This part closes the front of a servo motor and joins it to a gearbox. Distances run rearward from the gearbox's face, which has a 95 mm H7 recess, 3.8 mm deep, and four M8 threads on a 115 mm circle at 45 degrees; an O-ring of 82 x 2 mm in the recess floor must find an unbroken face. The stator housing starts at 14 mm, with an 84 mm H7 bore and M4 threads at x ±42, y ±23. The shaft's 20 x 47 x 14 mm bearing starts at 7 mm and must be held both ways, with a 20 x 35 x 7 mm lip seal in front of it. The winding's end turns begin at 21 mm, are 60 mm across inside, and need 3 mm of air to metal. Peak torque is 17 N m, and 300 are needed a year.

Bearing, seal and both registers must share one axis, so they sit in one piece, milled from aluminium 6061-T6 plate. The front spigot is finished on a lathe in jaws bored for the hub, and the hub is cut in one setting with the bearing seat.

The plate is 100 mm square and 14 mm thick. A 54 mm hub reaches 26 mm back, inside the end turns: (60 - 54) / 2 gives the 3 mm of air. The bearing rests on a shoulder at 7 mm, and a circlip in a 49.5 mm groove holds it from behind.

The M4 heads, 4 mm high, rest 4.5 mm below the mounting face, so they clear the gearbox. Their counterbores cut into the spigot's rim but stay outside an 88 mm circle, which leaves the O-ring, 86 mm across, a whole face.

CAD program (OpenSCAD, mm):

```openscad
// Motor flange. z runs rearward, and the gearbox's face lies on z = 122.

$fn = 192;
eps = 0.01;

// chamfers: on seats, spigots and shaft ends; on other cut edges
LEAD_IN = 0.5;
EDGE = 0.3;
SPIGOT_PLAY = 0.04;
SEAT_PRESS = 0.02;
SEAL_W = 7;
MOTOR_Z = 122;
STATOR_HOUSING_Z = 136;
MOTOR_W = 100;
MOTOR_CORNER_R = 12;
MOTOR_SPIGOT_D = 95;
MOTOR_SPIGOT_L = 3.5;
MOTOR_PCD = 115;
REGISTER_D = 84;
REGISTER_L = 3;
TIE_X = 42;
TIE_Y = 23;
TIE_HEAD_D = 7.5;
FRONT_TIE_SINK = 4.5;
FRONT_BEARING = [20, 47, 14, 28.6];  // 6204 with C3 play, in a seat N6; the preload holds it on its shoulder
FRONT_BEARING_Z = 129;
FRONT_HUB_D = 54;
FRONT_HUB_Z = 148;
MOTOR_SEAL_D = 35;
MOTOR_SEAL_Z = 119;
SEAL_STOP_D = 32;
FRONT_RELIEF_D = 41;
FRONT_RELIEF = 1;
CLEARANCE_4 = 4.5;
CLEARANCE_8 = 9;
BORE_CLIP = [49.5, 1.75, 1.85, 4.4, 6.4, 2.5, 7.3];  // DIN 472 47: groove, thickness, slot, back, lugs, plier holes, gap

function polar(radius, angle) = [radius * cos(angle), radius * sin(angle)];
function corners(p) = [[p.x, p.y], [-p.x, p.y], [-p.x, -p.y], [p.x, -p.y]];

MOTOR_HOLES = corners(polar(MOTOR_PCD / 2, 45));
TIE_HOLES = corners([TIE_X, TIE_Y]);

seat = FRONT_BEARING[1] - SEAT_PRESS;
clip_z = FRONT_BEARING_Z + FRONT_BEARING[2];
nose = MOTOR_Z - MOTOR_SPIGOT_L;
register = REGISTER_D - SPIGOT_PLAY;
register_z = STATOR_HOUSING_Z + REGISTER_L;

// A round piece about z, its half section through (diameter, z).
module turned(points) {
    rotate_extrude()
        polygon([for (p = points) [p[0] / 2, p[1]]]);
}

// The square plate, with its corners rounded and its outer edges chamfered.
module plate() {
    h = STATOR_HOUSING_Z - MOTOR_Z;
    c = MOTOR_W / 2 - MOTOR_CORNER_R;
    hull()
        for (p = corners([c, c]))
            translate([p.x, p.y, MOTOR_Z]) {
                cylinder(r = MOTOR_CORNER_R - EDGE, h = h);
                translate([0, 0, EDGE])
                    cylinder(r = MOTOR_CORNER_R, h = h - 2 * EDGE);
            }
}

// Motor spigot, stator register and bearing hub.
module spigots() {
    turned([
        [0, nose],
        [MOTOR_SPIGOT_D - 2 * LEAD_IN, nose],
        [MOTOR_SPIGOT_D, nose + LEAD_IN],
        [MOTOR_SPIGOT_D, MOTOR_Z],
        [register, MOTOR_Z],
        [register, register_z - LEAD_IN],
        [register - 2 * LEAD_IN, register_z],
        [FRONT_HUB_D, register_z],
        [FRONT_HUB_D, FRONT_HUB_Z - LEAD_IN],
        [FRONT_HUB_D - 2 * LEAD_IN, FRONT_HUB_Z],
        [0, FRONT_HUB_Z]
    ]);
}

// Seal seat, seal stop, relief, bearing seat and clip groove.
module bore() {
    turned([
        [0, nose - eps],
        [MOTOR_SEAL_D + 2 * LEAD_IN, nose - eps],
        [MOTOR_SEAL_D + 2 * LEAD_IN, nose],
        [MOTOR_SEAL_D, nose + LEAD_IN],
        [MOTOR_SEAL_D, MOTOR_SEAL_Z + SEAL_W],
        [SEAL_STOP_D, MOTOR_SEAL_Z + SEAL_W],
        [SEAL_STOP_D, FRONT_BEARING_Z - FRONT_RELIEF],
        [FRONT_RELIEF_D, FRONT_BEARING_Z - FRONT_RELIEF],
        [FRONT_RELIEF_D, FRONT_BEARING_Z],
        [seat, FRONT_BEARING_Z],
        [seat, clip_z],
        [BORE_CLIP[0], clip_z],
        [BORE_CLIP[0], clip_z + BORE_CLIP[2]],
        [seat, clip_z + BORE_CLIP[2]],
        [seat, FRONT_HUB_Z - LEAD_IN],
        [seat + 2 * LEAD_IN, FRONT_HUB_Z],
        [seat + 2 * LEAD_IN, FRONT_HUB_Z + eps],
        [0, FRONT_HUB_Z + eps]
    ]);
}

difference() {
    union() {
        plate();
        spigots();
    }
    bore();
    for (p = MOTOR_HOLES)
        translate([p.x, p.y, MOTOR_Z - eps])
            cylinder(d = CLEARANCE_8, h = STATOR_HOUSING_Z - MOTOR_Z + 2 * eps);
    for (p = TIE_HOLES)
        translate([p.x, p.y, nose - eps]) {
            cylinder(d = CLEARANCE_4, h = STATOR_HOUSING_Z - nose + 2 * eps);
            cylinder(d = TIE_HEAD_D, h = MOTOR_SPIGOT_L + FRONT_TIE_SINK + eps);
        }
}
```
